All three poles of our circuit breaker hang on one cross shaft, and they must close together. Please design that shaft; we build 2,000 breakers a year.

Distances are from the shaft's middle.
- Poles are at 0 and ±115 mm. Each has two steel arms, 4 mm thick, whose inner faces are 5.5 mm either side of the pole's centre.
- A spring arm is at −33 and a switch cam at +131, both 3 mm thick.
- All of these are steel plates, bored to suit and fixed so that they can't slip.
- Bearings with 16 mm reamed bores have their inner faces at ±140 and are 12 mm wide. They must also locate the shaft endwise.
- Two steel plates, 43 to 46 mm each side, back the shaft against forward push in slots cut to suit it.
- Nothing may pass ±153.

The shaft swings 50°. The drive acts on the middle pole's arms. Closed, each pole's link pushes forward with 1.5 kN, which makes 21 N m.

Twist sets the diameter, because the outer poles are driven through 115 mm of shaft. At 20 mm, 21 N m twists it by 21,000 x 115 / (80,000 x 15,700) = 0.002 rad, about 0.1°. At 16 mm throughout it would be 2.4 times as much.

Bending is mild. An outer link pushes 31 mm from the bearing on a span of about 101 mm to the backing plate: 1,500 x 31 x 70 / 101 = 32 N m, or some 41 MPa.

The steel is S355, since it welds readily and all the arms are welded on. Bright bar already has the right diameter, so only the ends are turned and the middle stays as drawn.

The journals are 15.94 mm for the 16 mm bores. Their shoulders stand at ±139.8, which leaves 0.2 mm to each bearing and locates the shaft without clips. It ends at ±149, with 9 mm of journal in each bearing and 4 mm clear of the limit. Chamfers of 0.5 mm lead it in.

The model, in OpenSCAD:

```openscad
// Main shaft.

$fn = 96;

PLAY = 0.06;  // off a shaft that runs in a reamed hole
LEAD = 0.5;  // chamfer on the end of a shaft
MAIN_D = 20;
BLOCK_X = 146;

END_D = 16 - PLAY;
END_X = BLOCK_X + 3;
SHOULDER_X = BLOCK_X - 6.2;

// Half section: radius, position along the shaft
rotate([0, 90, 0])
    rotate_extrude()
        polygon([
            [0, -END_X],
            [END_D / 2 - LEAD, -END_X],
            [END_D / 2, -END_X + LEAD],
            [END_D / 2, -SHOULDER_X],
            [MAIN_D / 2, -SHOULDER_X],
            [MAIN_D / 2, SHOULDER_X],
            [END_D / 2, SHOULDER_X],
            [END_D / 2, END_X - LEAD],
            [END_D / 2 - LEAD, END_X],
            [0, END_X]
        ]);
```
